When a slide on our soldering robot overruns, a rubber buffer catches it. This piece holds that buffer; there are six in each machine, 1,800 a year.

The buffer is 12 in diameter and 15 long, with an M4 stud of 8. Its axis lies parallel to the bed, 19.3 above it. It takes 1.4 J while giving 7.5, so count on a peak of 373 N along the axis. The piece is screwed down on a flat aluminium bed that can be tapped M4.

Room, from the face behind the buffer: 26 backward, where a cable bushing stands behind one of the six; 15 across; 27 high, but only 24.9 from 8 backward on, where a motor passes over another. The slide comes over the space in front of that face, so anything there, screw heads included, stays below 10. The stop may be hit many times in its life and must not work loose.

The push comes 19.3 above the bed and tries to tip the block backward, so the foot reaches out on both sides of the post. An M4 screw in front and one behind stand 22 apart. If the front one alone resists, 28 from the heel, it carries 373 × 19.3 / 28 = 257 N. Nothing in the shape keeps the screws or the buffer's stud from working loose, so all three go in with medium thread locker.

The toe is 5.5 thick. With a 4 mm cap head on it the top is at 9.5, just under the slide.

The post is 10 deep, enough thread for the 8 mm stud, and 12.7 wide, a stock plate thickness that covers the buffer. At its root the bending stress is 373 × 13.8 / 212 = 24 MPa, low for 6061 even with repeated hits. The whole outline is milled in one side view from that plate; only the holes need other set-ups. No cutter leaves a square inner corner in that view, so the two between post and foot have a radius of 2. The screw heads stand 2.5 off the post and clear the radius by 0.5.

The model, in CadQuery:

```python
"""Stop block. From the face that carries the buffer."""

import cadquery as cq

PLATE_13 = 12.7
CLEAR = {2.5: 2.9, 3: 3.4, 4: 4.5, 5: 5.5, 6: 6.6, 8: 9}
BUFFER_Z = 19.3
STOP_H, STOP_FOOT, STOP_Y, STOP_HOLES = 24, 5.5, (-12, 0, 10, 22), [(0, -6), (0, 16)]

toe, face, back, heel = STOP_Y
stop = (
    cq.Workplane("YZ")
    .polyline([
        (toe, 0), (heel, 0), (heel, STOP_FOOT), (back, STOP_FOOT),
        (back, STOP_H), (face, STOP_H), (face, STOP_FOOT), (toe, STOP_FOOT),
    ])
    .close()
    .extrude(PLATE_13 / 2, both=True)
    .edges("|X")
    .edges(cq.selectors.BoxSelector((-PLATE_13, toe + 1, 1), (PLATE_13, heel - 1, STOP_H - 1)))
    .fillet(2)  # inner corners, as the cutter leaves them
    .copyWorkplane(cq.Workplane("XY", origin=(0, 0, STOP_FOOT)))
    .pushPoints(STOP_HOLES)
    .hole(CLEAR[4])
    .copyWorkplane(cq.Workplane("XZ", origin=(0, face, 0)))
    .pushPoints([(0, BUFFER_Z)])
    .hole(4)
)

result = stop
```
